- Carries a knee drive's output torque, 110 Nm, to the lower link of a leg brace.
- Datum: knee axis, x down the shank, z outward, angles from x toward y.
- Output hub: face at z = −1 mm, eight M4 on 62 mm (first at 0°), 4 mm dowel at 22.5°, 22 mm centring pilot.
- The thigh's ring stays above z = 0. A lug on it, 47 to 57 mm radius and 16° wide, hangs down to z = −7; its middle runs from 130° to 265°. The arm must end the motion at both ends, softly first.
- Channel, 47 mm wide, on z = −0.15 from x = 66: M3 at x = 72, 90, 108, 131, 153 and 187, y = ±20.3; 3 mm dowels at (81, 20.3) and (177, −20.3). Cuff screws from the wearer's side share 131 and 153.
- Cover on the wearer's side: inside at z = −14.5.
- 120 a year.

Hub and channel faces are less than 1 mm apart in height, so a nearly flat arm does it: a 115 mm disc, 6 mm thick, that narrows to a tongue 49 mm wide. It is milled from 7075 plate.

The eight M4 screws share 110 / 0.031 = 3.5 kN, about 440 N each by friction, with the dowel behind them. Their heads stand below the disc and stay inside the cover.

The stop is cut into the disc's rim: a notch down to 44 mm radius, from 122° to 273°, which is the lug's path plus half its width at each end. Each end has a pocket for a rubber buffer that stands 1 mm proud, so the lug meets rubber and then metal.

Two windows lighten the tongue. At the screws beside the first one the full torque would give about 70 MPa, without help from the channel.

The part in CadQuery (millimetres):

```python
"""Shank arm."""

import math
import cadquery as cq

KNEE_RANGE = (5, 140)
PILOT_D = 22
SLIP = 0.02


def ring(diameter, count, start=0):
    """Points on a bolt circle."""
    return [polar(diameter / 2, start + 360 * k / count) for k in range(count)]


def polar(radius, angle):
    return radius * math.cos(math.radians(angle)), radius * math.sin(math.radians(angle))


OUTPUT_PCD = 62
OUTPUT_BOLTS = ring(OUTPUT_PCD, 8)
OUTPUT_DOWEL = polar(OUTPUT_PCD / 2, 22.5)
ARM_D, ARM_Z0, ARM_Z1 = 115, -7, -1  # the disc: diameter, underside and top
STOP_ANGLE, STOP_HALF, STOP_R, NOTCH_R = 90, 8, (47, 57), 44  # the lug on the thigh's ring, its angle from the line from knee to hip, and the notch in which it runs
BUFFER, BUFFER_PROUD = (5.4, 7), 1  # radial by long; the lug presses it in and then meets metal
KNEE_SWEEP = (STOP_ANGLE + 180 - KNEE_RANGE[1], STOP_ANGLE + 180 - KNEE_RANGE[0])  # where the lug's middle runs on this arm, from its x
BAR_PLAY = 0.15
CHANNEL_X = (66, 266)
CHANNEL_W = 47
CHANNEL_Z = -BAR_PLAY
TONGUE_END = 194
BOLT_Y = 20.3


def pairs(*xs):
    """Holes in both walls of a channel."""
    return [(x, y) for x in xs for y in (-BOLT_Y, BOLT_Y)]


TONGUE_HOLES, TONGUE_DOWELS = pairs(72, 90, 108, 131, 153, 187), [(81, BOLT_Y), (177, -BOLT_Y)]
SHIN_BOLTS = pairs(131, 153)
TONGUE_WINDOWS = [(94, 0, 36, 24, 6), (152, 0, 68, 22, 6)]
CLEAR = {2.5: 2.9, 3: 3.4, 4: 4.5, 5: 5.5}
HEAD_SUNK = {3: 6.72, 4: 8.96, 5: 11.2}  # ISO 10642
LEAD_IN = 0.4


def stop_notch(sweep):
    """The notch in an output arm's disc, with a buffer's pocket in each end."""
    inner, outer = NOTCH_R, ARM_D / 2 + 2
    a0, a1 = sweep[0] - STOP_HALF, sweep[1] + STOP_HALF
    middle = (a0 + a1) / 2
    notch = (
        cq.Workplane(origin=(0, 0, ARM_Z0))
        .moveTo(*polar(inner, a0))
        .threePointArc(polar(inner, middle), polar(inner, a1))
        .lineTo(*polar(outer, a1))
        .threePointArc(polar(outer, middle), polar(outer, a0))
        .close()
        .extrude(-ARM_Z0)
        .edges("|Z")
        .filter(lambda e: math.hypot(e.Center().x, e.Center().y) < NOTCH_R + 1)
        .fillet(2.7)
    )
    pocket = (
        cq.Workplane(origin=(0, 0, ARM_Z0))
        .center(sum(STOP_R) / 2, 0)
        .slot2D(2 * (BUFFER[1] - BUFFER_PROUD), BUFFER[0] + 0.1, 90)
        .extrude(-ARM_Z0)
    )
    for angle in (a0, a1):
        notch = notch.union(pocket.rotate((0, 0, 0), (0, 0, 1), angle))
    return notch


def arm_blank(end=TONGUE_END):
    """A disc that narrows to a tongue slightly wider than the channel."""
    half = CHANNEL_W / 2 + 1
    start = polar(ARM_D / 2, 52)
    outline = (
        cq.Sketch()
        .polygon([start, (0, 0), polar(ARM_D / 2, -52), (72, -half - 1), (96, -half), (end, -half),
                  (end, half), (96, half), (72, half + 1), start])
        .vertices(">X")
        .fillet(2)
        .reset()
        .vertices(cq.selectors.BoxSelector((70, -30, -1), (98, 30, 1)))
        .fillet(20)
        .reset()
    )
    tongue = cq.Workplane(origin=(0, 0, ARM_Z0)).placeSketch(outline).extrude(CHANNEL_Z - ARM_Z0)
    return cq.Workplane(origin=(0, 0, ARM_Z0)).circle(ARM_D / 2).extrude(CHANNEL_Z - ARM_Z0).union(tongue)


def tongue_screws(cuff_bolts):
    """The tongue's own screws; with those of the cuff, twelve hold 160 N m by friction."""
    return [at for at in TONGUE_HOLES if at not in cuff_bolts]


def make_shank_arm():
    """Joins the knee drive's output to the shank channel"""
    recess = cq.Workplane(origin=(-70, -70, ARM_Z1)).box(CHANNEL_X[0] - 2 + 70, 140, -ARM_Z1, centered=False)
    arm = arm_blank().cut(recess).cut(stop_notch(KNEE_SWEEP))

    # output holes
    arm = (
        arm.copyWorkplane(cq.Workplane("XY", origin=(0, 0, ARM_Z1)))
        .pushPoints([(0, 0)])
        .cskHole(PILOT_D, PILOT_D + 2 * LEAD_IN, 90)
        .pushPoints(OUTPUT_BOLTS)
        .hole(CLEAR[4])
        .pushPoints([OUTPUT_DOWEL])
        .cskHole(4 + SLIP, 4 + SLIP + 2 * LEAD_IN, 90)
    )

    # tongue holes
    underside = cq.Plane(origin=(0, 0, ARM_Z0), xDir=(1, 0, 0), normal=(0, 0, -1))
    arm = (
        arm.copyWorkplane(cq.Workplane(underside))
        .pushPoints(tongue_screws(SHIN_BOLTS))
        .cskHole(CLEAR[3], HEAD_SUNK[3], 90)
        .pushPoints(SHIN_BOLTS)
        .hole(CLEAR[3])
        .copyWorkplane(cq.Workplane("XY", origin=(0, 0, CHANNEL_Z)))
        .pushPoints(TONGUE_DOWELS)
        .cskHole(3 + SLIP, 3 + SLIP + 2 * LEAD_IN, 90)
    )
    for x, y, width, height, radius in TONGUE_WINDOWS:
        window = cq.Workplane(origin=(x, y, ARM_Z0)).rect(width, height).extrude(-ARM_Z0).edges("|Z").fillet(radius)
        arm = arm.cut(window)
    return arm


result = make_shank_arm()
```
